Design the hub and rim of a launch wheel that throws tennis balls at 6,000 rpm. A rubber tread is moulded onto it afterwards, 130 mm across and 52 wide, and needs at least 5 mm of rubber everywhere outside your part, tread grooves aside.

Datum: the wheel's middle plane on its axis. The shaft is 16 mm thick. A 4 mm cross pin, 24 long, sits in it at z = -24 and passes on up to 2 N m, from the motor's pull and its rotor's inertia. A retaining ring on the shaft starts at z = 26.05. The wheel goes on from that side.

Each ball presses up to 383 N on the tread and drags at it with about 300 N. The finished wheel must be balanced, and it has to come off the shaft for a new tread. The quantity is 4,000 a year.

Moulding gives the ribs, slot and undercut keys all at once. Glass-filled nylon is stiff enough and takes the heat of moulding rubber.

The rim is 114 mm across and 52 wide. I don't trust the bond alone with 300 N of drag, so 24 dovetail ribs along the rim lock the rubber. They rise 2.7 mm, which leaves 5.3 mm of rubber over them, tread grooves aside. A 3.2 mm web in the middle plane with six ribs on each face joins rim and hub, so both halves of the rim are held alike.

The hub slides on until a 4.1 mm slot in its end stops on the cross pin, and the ring holds it at z = 26. At 2 N m the pin presses on each side with about 107 N, over 3.2 mm of the slot's wall. A round pin meets a flat wall on a line, so the nylon gives a little there at first. A dent 0.06 mm deep is already 1 mm wide and brings the pressure down to about 33 MPa, which the nylon bears. Taking off the ring frees the wheel. Twelve 3.2 mm holes near the rim take balancing rivets. The bore is moulded small and reamed to size, and the tread is then buffed true on it.

CAD program (FreeCAD, mm):

```python
"""Wheel core. Its rim is primed for the rubber. With its tread on, the wheel is buffed true on its bore, and balanced to G6.3 (ISO 21940) by rivets in the web's holes."""

import math
import FreeCAD as App
import Part
from FreeCAD import Vector

WALL = 2.5
COVE = WALL / 2  # radius of the inside corners between walls
LAUNCH_W = 52
CORE_D = 114
SHAFT_D = 16
SHAFT_PIN_X = -24
DOVETAILS, BALANCE_HOLES = 24, 12

ORIGIN, Z = Vector(0, 0, 0), Vector(0, 0, 1)


def turned(*profile):
    """A solid of revolution about z from corners (radius, z); a third size rounds that corner."""
    points = [Vector(corner[0], 0, corner[1]) for corner in profile]
    part = Part.Face(Part.makePolygon(points + points[:1])).revolve(ORIGIN, Z, 360)
    for r, z, rounding in (corner for corner in profile if len(corner) > 2):
        edges = [e for e in part.Edges if isinstance(e.Curve, Part.Circle)
                 and abs(e.Curve.Radius - r) < 1e-5 and abs(e.Curve.Center.z - z) < 1e-5]
        part = part.makeFillet(rounding, edges)
    return part


def tapered(corners, length, taper):
    """A prism from z = 0 both ways, narrowing by the taper angle. Corners run counterclockwise; inside corners become conical on the upper half."""
    inset = length * math.tan(math.radians(taper))
    up = Vector(0, 0, length)
    points = [Vector(x, y, 0) for x, y in corners]
    count = len(points)
    normals = []  # into the material, one for each side
    for i in range(count):
        side = points[(i + 1) % count] - points[i]
        normals.append(Vector(-side.y, side.x, 0).normalize())

    low, arrive, leave, inside = [], [], [], []
    for i, p in enumerate(points):
        n1, n2 = normals[i - 1], normals[i]
        sharp = p + (n1 + n2) * (inset / (1 + n1.dot(n2)))
        concave = n1.cross(n2).z < -1e-9
        low.append(sharp - up)
        arrive.append(p + n1 * inset + up if concave else sharp + up)
        leave.append(p + n2 * inset + up if concave else sharp + up)
        inside.append(concave)

    base = Part.makePolygon(points + points[:1])
    faces, rim_edges = [Part.Face(base)], []
    for i in range(count):
        j = (i + 1) % count
        p, q = points[i], points[j]
        faces.append(Part.Face(Part.makePolygon([p, q, arrive[j], leave[i], p])))
        rim_edges.append(Part.makeLine(leave[i], arrive[j]))
        if inside[j]:
            n1, n2 = normals[i], normals[j]
            angle = math.degrees(n1.getAngle(n2))
            faces.append(Part.makeLine(q, arrive[j]).revolve(q, Vector(0, 0, -1), angle))
            middle = q + (n1 + n2).normalize() * inset + up
            rim_edges.append(Part.Arc(arrive[j], middle, leave[j]).toShape())
    faces.append(Part.Face(Part.Wire(rim_edges)))
    upper = Part.makeSolid(Part.makeShell(faces))
    lower = Part.makeLoft([base, Part.makePolygon(low + low[:1])], True)
    return upper.fuse(lower).Solids[0]


CORE_HUB = (SHAFT_PIN_X - 5, LAUNCH_W / 2)


def dovetails():
    """The ribs on the core's rim, under which the tread grips."""
    flank = [(CORE_D / 2 + x, y) for x, y in ((-1.5, 2.2), (-0.5, 2.2), (0.7, 1.3), (1.9, 2.4), (2.7, 2.4))]
    rib = tapered([(x, -y) for x, y in flank] + flank[::-1], LAUNCH_W / 2 - 4, 0.6)
    return [rib.rotated(ORIGIN, Z, i * 360 / DOVETAILS) for i in range(DOVETAILS)]


half, rim, hub, web, bore = LAUNCH_W / 2, CORE_D / 2, 11.5, 1.6, SHAFT_D / 2
wheel = turned((bore, CORE_HUB[0] + 0.8), (SHAFT_D / 2 + 0.8, CORE_HUB[0]), (hub - 0.5, CORE_HUB[0]), (hub, -web, COVE), (rim - 3.8, -web, COVE), (rim - 3.3, -half),
               (rim - 0.3, -half), (rim, 0), (rim - 0.3, half), (rim - 3.3, half), (rim - 3.8, web, COVE), (hub, web, COVE), (hub - 0.4, CORE_HUB[1]), (bore, CORE_HUB[1]))

# spokes
x1, x2 = hub - 2, rim - 2
spoke = tapered([(x1, -1.2), (x2, -1.2), (x2, 1.2), (x1, 1.2)], 12, 1.2)
spokes = [spoke.rotated(ORIGIN, Z, 30 + i * 60) for i in range(6)]
wheel = wheel.fuse(spokes)

# round where the spokes meet the hub, web and rim, but not along their free edges
joints = []
for e in wheel.Edges:
    c = e.CenterOfMass
    if abs(c.z) > 11.9 and e.Length > 3:
        continue
    if any(s.isInside(c, 0.01, True) for s in spokes):
        joints.append(e)
wheel = wheel.makeFillet(1, joints)

wheel = wheel.fuse(dovetails())

holes = []
for i in range(BALANCE_HOLES):
    a = math.radians(15 + i * 360 / BALANCE_HOLES)
    holes.append(Part.makeCylinder(1.6, 4, Vector((rim - 10) * math.cos(a), (rim - 10) * math.sin(a), -2)))
wheel = wheel.cut(holes)

# the slot finds the shaft's cross pin, stops on it and takes the torque
flank = [(2.05, SHAFT_PIN_X + 2), (2.12, CORE_HUB[0] + 1), (3, CORE_HUB[0])]
points = [Vector(-hub - 1, y, z) for y, z in flank + [(-y, z) for y, z in flank[::-1]]]
slot = Part.Face(Part.makePolygon(points + points[:1])).extrude(Vector(2 * (hub + 1), 0, 0))
wheel = wheel.cut(slot)

result = wheel
Part.show(result)
```
